This is the front link of a welding robot's forearm, a fork with the wrist between its cheeks. Datum: the wrist's centre, y backwards, z up.

- Wrist: 114 wide, sweeping 116 radius. On the left its reducer's output face, at x = -58, has eight M4 threads on a 42 circle and is centred by a 24 mm bush, whose flange, 52 × 2.5, lies in the cheek under the screw heads. On the right it has a 72 × 9 ball bearing that must float.
- Drives: two 40 mm square motors lying across the arm, 96 and 126 long. Their 5 mm pitch belts run outside the cheeks to the wrist axis, 20 to 25 teeth, 550 long on the left and 675 on the right. Each motor hangs on a plate with four M4 screws, 32 apart along the belt and 54 across it, and each belt runs under a cover with eight M4 screws.
- Rear: a tube with a 59 mm spigot, 4 long, and eight M6 threads on a 70 circle, at y = 352. Counted from +x towards +z, the threads stand at 36° steps without those at 72° and 108°, and a 6 mm locating pin stands at 55° on the same circle. At the top the tube has a channel 24 wide, up to 33 above the axis, for the motors' leads. The tube rolls the fork 150° each way.
- A 36 mm torch cable runs along the axis.

Bare, it must stay under 150 wide. Static moment at the rear is 63 N m. 1,500 a year.

A fork, a cable tunnel and a motor room in one stiff piece call for a cored casting. At this volume a sand pattern pays and a pressure die does not. A356 keeps the weight at the arm's end low.

The gap is 118 mm, with a machined pad at 58 mm on the left for the reducer. The cheeks end at 68 mm, so they are 9 to 10 mm thick, but 5.5 mm under the bush's flange, and the fork is 136 mm wide. The gap runs back to 168 mm, well clear of the sweeping wrist.

The belts fix the motors 219 and 281 mm from the wrist axis. I set them 58 mm up, above a tunnel 86 mm wide for the cable, and they enter through windows in the cheeks.

The bush's bore and the bearing's seat are bored in line in one set-up. The seat runs right through, so the bearing can float. At the rear a 12 mm bulkhead takes the tube; 63 N m adds up to 0.62 kN to the most loaded screw, with the fork rolled about 29°.

CAD program (build123d, mm):

```python
"""Upper arm."""

import functools
import math
from bisect import bisect
from collections import namedtuple
from itertools import accumulate
from build123d import *

LEFT = (-1, 0, 0)
RIGHT = (1, 0, 0)
FRONT = (0, -1, 0)
BACK = (0, 1, 0)
UP = (0, 0, 1)
ORIGIN = (0, 0, 0)
PITCH = {3: 0.5, 4: 0.7, 5: 0.8, 6: 1.0, 8: 1.25, 10: 1.5, 12: 1.75, 16: 2.0}
CLEARANCE = {3: 3.4, 4: 4.5, 5: 5.5, 6: 6.6, 8: 9, 10: 11, 16: 18}
Holes = namedtuple("Holes", "points out d depth tap sink", defaults=(False, None))
Seat = namedtuple("Seat", "at out d depth cored lead slope", defaults=(0, 0, 45))
Ring = namedtuple("Ring", "bore d width")


def moved(point, way, by):
    return tuple(p + w * by for p, w in zip(point, way))


def polar(radius, angle):
    return radius * math.cos(math.radians(angle)), radius * math.sin(math.radians(angle))


def forward(angle):
    """The way that leans so many degrees forward from upright."""
    return 0, *polar(1, 90 + angle)


def spread(at, out, offsets):
    """Points on the face through `at`; offsets count along the two other axes, in their order."""
    u, v = [axis for axis, part in zip((RIGHT, BACK, UP), out) if not part]
    return [moved(moved(at, u, a), v, b) for a, b in offsets]


def circle(at, out, d, count, start=0):
    return spread(at, out, [polar(d / 2, start + 360 * k / count) for k in range(count)])


def corners(width, height, turn=0):
    c, s = polar(1, turn)
    return [((a * width * c - b * height * s) / 2, (a * width * s + b * height * c) / 2) for a, b in ((1, 1), (-1, 1), (-1, -1), (1, -1))]


def oblong(u0, u1, v0, v1, radius):
    return [(u0, v0, radius), (u1, v0, radius), (u1, v1, radius), (u0, v1, radius)]


def dowel_hole(at, out, d, angle):
    return Holes(circle(at, out, d, 1, angle), out, LINK_DOWEL.d, LINK_DOWEL.width / 2 + 0.5)


STOCK, DRAFT = 3, 1.5  # machining stock and draft of the sand castings
LINK_DOWEL = Ring(0, 6, 16)
LINER = Ring(50, 54, 258)
LEAD_CHANNEL = (24, 33)
FORK_ROOT = 352
SLEEVE_SPIGOT = Ring(LINER.d + 0.3, 59, 4)
FORK_GAP, FORK_HALF, NOSE_R, HUMP_TOP = 58, 68, 50, 106
CHEEK = [(-NOSE_R, -64, NOSE_R - 1), (130, -18, 200), (326, 4, 36), (326, HUMP_TOP, 40), (140, HUMP_TOP, 160), (-NOSE_R, 35, NOSE_R - 1)]  # y, z
THROAT_ROWS = [(190, -6, 60, 56, 4), (240, -30, 80, 60, 3.6), (290, -50, 98, 62, 3.4), (322, -51, 92, 60, 3), (342, -49, 62, 52, 2.2), (FORK_ROOT + STOCK, -46, 46, 46, 2)]
SCOOP_BACK, FORK_WALL, BULKHEAD, TUNNEL_HALF, TUNNEL_TOP, CHIN, MOTOR_FLOOR_END = 168, 5, 340, 43, 28, 286, 302
FORK_CIRCLE, FORK_SCREW_TURNS, FORK_DOWEL_TURN = 70, (0, 36, 144, 180, 216, 252, 288, 324), 55
COVER_SCREWS = [(-43, 0), (20, -39), (20, 54), (140, -10), (146, 97), (236, 1), (319, 58), (250, 99)]
BELT_PITCH = 5
MOTOR_TEETH = 20
WRIST_TEETH = 25
BEND_BELT = 550
TWIST_BELT = 675
WRIST_MOTOR_HEIGHT, MOTOR_WINDOWS = 58, [(-24, 24, -21.5, 21.5), (10, 39, -10, 10)]  # for a motor, and for its plugs with their leads on
MOTOR_PLATE_SLOTS = (32, 54)
BEND_OUTPUT_CIRCLE = 42
BUSH_D = 24
CHEEK_BEARING = Ring(55, 72, 9)
BUSH_SEAT = 63.5
BUSH_FLANGE = Ring(BUSH_D, 52, 2.5)


def pulley_r(teeth):
    """Over the tips: the belt's cords run 0.57 further out."""
    return teeth * BELT_PITCH / (2 * math.pi) - 0.57


def belt_span(length):
    free = length - BELT_PITCH * (MOTOR_TEETH + WRIST_TEETH) / 2
    return free / 2 - (pulley_r(WRIST_TEETH) - pulley_r(MOTOR_TEETH)) ** 2 / free


def belt_slope(length):
    return math.degrees(math.asin(WRIST_MOTOR_HEIGHT / belt_span(length)))


BEND_MOTOR_AT = (-FORK_HALF, *polar(belt_span(BEND_BELT), belt_slope(BEND_BELT)))
TWIST_MOTOR_AT = (FORK_HALF, *polar(belt_span(TWIST_BELT), belt_slope(TWIST_BELT)))
BEND_MOTOR_TURN, TWIST_MOTOR_TURN = belt_slope(BEND_BELT), belt_slope(TWIST_BELT) + 180  # all four sockets face the lane between the motors
FORK_DOWEL_HOLE = dowel_hole((0, FORK_ROOT, 0), BACK, FORK_CIRCLE, FORK_DOWEL_TURN)
FORK_PILOT = Seat((0, FORK_ROOT, 0), BACK, SLEEVE_SPIGOT.d, FORK_ROOT - BULKHEAD + STOCK, 44, 0.5)
FORK_HOLES = Holes(spread((0, FORK_ROOT, 0), BACK, [polar(FORK_CIRCLE / 2, a) for a in FORK_SCREW_TURNS]), BACK, 6.6, FORK_ROOT - BULKHEAD)
BULKHEAD_FACE = Seat((0, BULKHEAD, 0), FRONT, 82, 0)
FORK_COVER_TAPS = [Holes(spread(moved(ORIGIN, side, FORK_HALF), side, COVER_SCREWS), side, 4, 11, True) for side in (LEFT, RIGHT)]
BEND_PLATE_TAPS = Holes(spread(BEND_MOTOR_AT, LEFT, corners(*MOTOR_PLATE_SLOTS, belt_slope(BEND_BELT))), LEFT, 4, 11, True)
TWIST_PLATE_TAPS = Holes(spread(TWIST_MOTOR_AT, RIGHT, corners(*MOTOR_PLATE_SLOTS, belt_slope(TWIST_BELT))), RIGHT, 4, 11, True)
FORK_BUSH_RECESS = Seat((-FORK_HALF, 0, 0), LEFT, BUSH_FLANGE.d + 1, FORK_HALF - BUSH_SEAT)
FORK_BUSH_BORE = Seat((-BUSH_SEAT, 0, 0), LEFT, BUSH_D, BUSH_SEAT - FORK_GAP + STOCK, 0, 0.5)
FORK_BEND_HOLES = Holes(circle(FORK_BUSH_BORE.at, LEFT, BEND_OUTPUT_CIRCLE, 8), LEFT, CLEARANCE[4], FORK_BUSH_BORE.depth)
FORK_BEARING_SEAT = Seat((FORK_HALF, 0, 0), RIGHT, CHEEK_BEARING.d, CHEEK_BEARING.width + 2, 0, 0.5)  # right through: the outer ring floats
FORK_ZERO_HOLE = Holes([(FORK_HALF, 12, 41)], RIGHT, 4, FORK_HALF - FORK_GAP)


def face_at(at, out):
    """The plane through a point that looks along `out`."""
    return Plane(at, x_dir=UP if out[0] and out[1] else BACK if out[0] else RIGHT, z_dir=out)


def side_plane(x=0):
    """For outlines in y and z."""
    return Plane.YZ.offset(x)


def front_plane(y=0):
    """For outlines in x and z; it looks to the front."""
    return Plane.XZ.offset(-y)


def outline(points, plane=Plane.XY, inset=0):
    """A sketch through corners (u, v) or (u, v, radius), drawn in by `inset` all round."""
    if sum(a[0] * b[1] - a[1] * b[0] for a, b in zip(points, points[1:] + points[:1])) < 0:
        points = points[::-1]
    with BuildSketch(plane) as sketch:
        Polygon(*[p[:2] for p in points], align=None)
        for u, v, radius in (p for p in points if len(p) == 3 and p[2]):
            fillet(sketch.vertices().sort_by_distance((u, v, 0))[0], radius)
        if inset:
            offset(amount=-inset)
    return sketch.sketch


def discs(points, out, d):
    with BuildSketch(*[face_at(p, out) for p in points]) as sketch:
        Circle(d / 2)
    return sketch.sketch


def turn(profile, at=ORIGIN, out=UP, mode=Mode.ADD):
    """Revolves corners (radius, height) about the axis through `at`."""
    plane = face_at(at, out)
    return revolve(outline(profile, Plane(at, x_dir=plane.x_dir, z_dir=-plane.y_dir)), Axis(at, out), mode=mode)


def drafted(sketch, way, height, edge=0, draft=DRAFT):
    """A boss that narrows from its sketch along `way`, with its far edge rounded."""
    with BuildPart() as boss:
        for face in sketch.faces():
            extrude(face if face.normal_at().dot(Vector(way)) > 0 else -face, height, taper=draft)
        if edge:
            fillet(boss.edges().group_by(Axis(ORIGIN, way))[-1], edge)
    return boss.part


def drill(*patterns):
    for holes in patterns:
        if holes.sink:
            extrude(discs(holes.points, holes.out, holes.sink[0]), holes.sink[1], mode=Mode.SUBTRACT)
        extrude(discs(holes.points, holes.out, holes.d), -holes.depth, mode=Mode.SUBTRACT)
        if holes.tap:
            extrude(discs(holes.points, holes.out, holes.d - PITCH[holes.d]), -holes.depth - 2 * PITCH[holes.d], mode=Mode.SUBTRACT)


def bore(*seats):
    for seat in seats:
        r = seat.d / 2
        mouth = [(r, -seat.lead / math.tan(math.radians(seat.slope))), (r + seat.lead, 0)] if seat.lead else []
        turn([(0, -seat.depth), (r, -seat.depth), *mouth, (r + seat.lead, STOCK + 1), (0, STOCK + 1)], seat.at, seat.out, Mode.SUBTRACT)


def face_off(at, out, d=1200):
    """Takes the stock off a face."""
    extrude(discs([at], out, d), 2 * STOCK, mode=Mode.SUBTRACT)


def ridge(at, out, pull, reach):
    """Lets a cast face that stands across the parting fall away to both sides of it."""
    fall = reach * math.tan(math.radians(1.2))
    plane = Plane(at, x_dir=pull, z_dir=Vector(pull).cross(Vector(out)))
    extrude(outline([(0, 0), (reach, -fall), (reach, 10), (-reach, 10), (-reach, -fall)], plane), reach, both=True, mode=Mode.SUBTRACT)


def section(x, y0, y1, half, fullness):
    """A rounded outline across X, from y0 to y1 and `half` to each side of the parting, from which it leans in by the draft."""
    middle, reach, edges = (y0 + y1) / 2, (y1 - y0) / 2, []
    lean = math.tan(math.radians(2 * DRAFT)) * half
    turns = [k * math.pi / 400 for k in range(401)]
    rise = [abs(math.sin(t)) ** (2 / fullness) if 0 < k < 400 else 0 for k, t in enumerate(turns)]
    for high in (half, -half):
        fine = [Vector(x, middle + (reach - lean * r) * math.copysign(abs(math.cos(t)) ** (2 / fullness), math.cos(t)), high * r) for t, r in zip(turns, rise)]
        run = [0, *accumulate((b - a).length for a, b in zip(fine, fine[1:]))]
        spots = [(bisect(run, s := run[-1] * k / 12) - 1, s) for k in range(1, 12)]
        points = [fine[0], *(fine[i] + (fine[i + 1] - fine[i]) * ((s - run[i]) / (run[i + 1] - run[i])) for i, s in spots), fine[-1]]
        ways = [Vector(0, -lean, way * high).normalized() * (run[-1] / 12) for way in (1, -1)]
        edges.append(Edge.make_spline(points, ways, parameters=list(range(13)), scale=False))
    return Wire(edges)


def even(rows, count):
    """Rows at even steps, on curves that pass through the given ones without overshooting."""
    steps = [math.hypot(b[0] - a[0], max(abs(v - u) for u, v in zip(a[1:4], b[1:4]))) for a, b in zip(rows, rows[1:])]
    rates = [[(v - u) / h for u, v in zip(a, b)] for a, b, h in zip(rows, rows[1:], steps)]
    slopes = [rates[0], *([2 * p * q / (p + q) if p * q > 0 else 0 for p, q in zip(a, b)] for a, b in zip(rates, rates[1:])), rates[-1]]
    out = []
    for i in range(count):
        s, k = i * sum(steps) / (count - 1), 0
        while k < len(steps) - 1 and s > steps[k]:
            s, k = s - steps[k], k + 1
        t, h = s / steps[k], steps[k]
        out.append([(1 + 2 * t) * (1 - t) ** 2 * a + t * (1 - t) ** 2 * h * p + t * t * (3 - 2 * t) * b + t * t * (t - 1) * h * q
                    for a, b, p, q in zip(rows[k], rows[k + 1], slopes[k], slopes[k + 1])])
    return out


def flowing(rows, plane, count):
    """A smooth solid through rows, along the plane's X."""
    return Solid.make_loft([plane * section(*row) for row in even(rows, count)])


@functools.cache
def fork_skin():
    with BuildPart() as skin:
        for way in (LEFT, RIGHT):
            add(drafted(outline(CHEEK, side_plane(), -2), way, FORK_HALF + STOCK))
        add(flowing(THROAT_ROWS, Plane(ORIGIN, x_dir=BACK, z_dir=RIGHT), 14))
        ridge((0, FORK_ROOT + STOCK - 0.2, 0), BACK, RIGHT, 60)
    return skin.part


@functools.cache
def fork_room():
    """The gap between the cheeks, the torch cable's tunnel and the room of the wrist motors."""
    gap, inner, end = FORK_GAP + 1, FORK_HALF - 8, BULKHEAD - 2
    with BuildPart() as motors:
        extrude(outline([(SCOOP_BACK + FORK_WALL, TUNNEL_TOP + FORK_WALL, 4), (MOTOR_FLOOR_END, TUNNEL_TOP + FORK_WALL), (MOTOR_FLOOR_END + 10, TUNNEL_TOP - 4),
                         (320, 44), (320, HUMP_TOP - FORK_WALL, 34), (SCOOP_BACK + FORK_WALL, HUMP_TOP - FORK_WALL, 4)], side_plane()), inner, both=True)
    with BuildPart() as room:
        extrude(outline([(-gap, -80), (gap, -80), (gap, SCOOP_BACK, 50), (-gap, SCOOP_BACK, 50)], Plane.XY.offset(-80)), 215)
        extrude(discs([(-gap, 0, 0)], RIGHT, 60), STOCK, mode=Mode.SUBTRACT)
        tunnel = [(-TUNNEL_HALF, -TUNNEL_HALF, 42), (TUNNEL_HALF, -TUNNEL_HALF, 42), (TUNNEL_HALF, TUNNEL_TOP, 10), (-TUNNEL_HALF, TUNNEL_TOP, 10)]
        extrude(outline(tunnel, front_plane(end - 12)), end - 12 - SCOOP_BACK + 40)
        extrude(outline([(-40, SCOOP_BACK), (40, SCOOP_BACK), (34, CHIN, 32), (-34, CHIN, 32)]), -60)
        turn([(0, MOTOR_FLOOR_END + 2), (TUNNEL_HALF - 1, MOTOR_FLOOR_END + 2), (TUNNEL_HALF - 1, end), (24, end), (24, FORK_ROOT + 30), (0, FORK_ROOT + 31)], ORIGIN, BACK)
        extrude(outline(oblong(-LEAD_CHANNEL[0] / 2 - 1, LEAD_CHANNEL[0] / 2 + 1, 0, LEAD_CHANNEL[1] + 1, 3), front_plane(FORK_ROOT + STOCK)), FORK_ROOT - end + 5)
        add(motors.part)
    return room.part


def motor_windows(at, turned, inset=0):
    """The corners of the two openings that a wrist motor goes through."""
    along, across = (0, *polar(1, turned)), forward(turned)
    return [[moved(moved(at, along, u), across, v) for u, v, _ in oblong(u0 + inset, u1 - inset, v0 + inset, v1 - inset, 0)] for u0, u1, v0, v1 in MOTOR_WINDOWS]


with BuildPart() as fork:
    add(fork_skin())
    add(fork_room(), mode=Mode.SUBTRACT)
    for side in (LEFT, RIGHT):
        face_off(moved(ORIGIN, side, FORK_HALF), side)
    face_off(FORK_PILOT.at, BACK)
    face_off((-FORK_GAP, 0, 0), RIGHT, 70)
    for window in motor_windows(BEND_MOTOR_AT, BEND_MOTOR_TURN) + motor_windows(TWIST_MOTOR_AT, TWIST_MOTOR_TURN):
        extrude(outline([(y, z, 5) for _, y, z in window], side_plane(window[0][0])), 9, both=True, mode=Mode.SUBTRACT)
    bore(FORK_PILOT, BULKHEAD_FACE, FORK_BUSH_RECESS, FORK_BUSH_BORE, FORK_BEARING_SEAT)
    drill(FORK_HOLES, FORK_DOWEL_HOLE, *FORK_COVER_TAPS, BEND_PLATE_TAPS, TWIST_PLATE_TAPS, FORK_BEND_HOLES, FORK_ZERO_HOLE)

result = fork.part
```
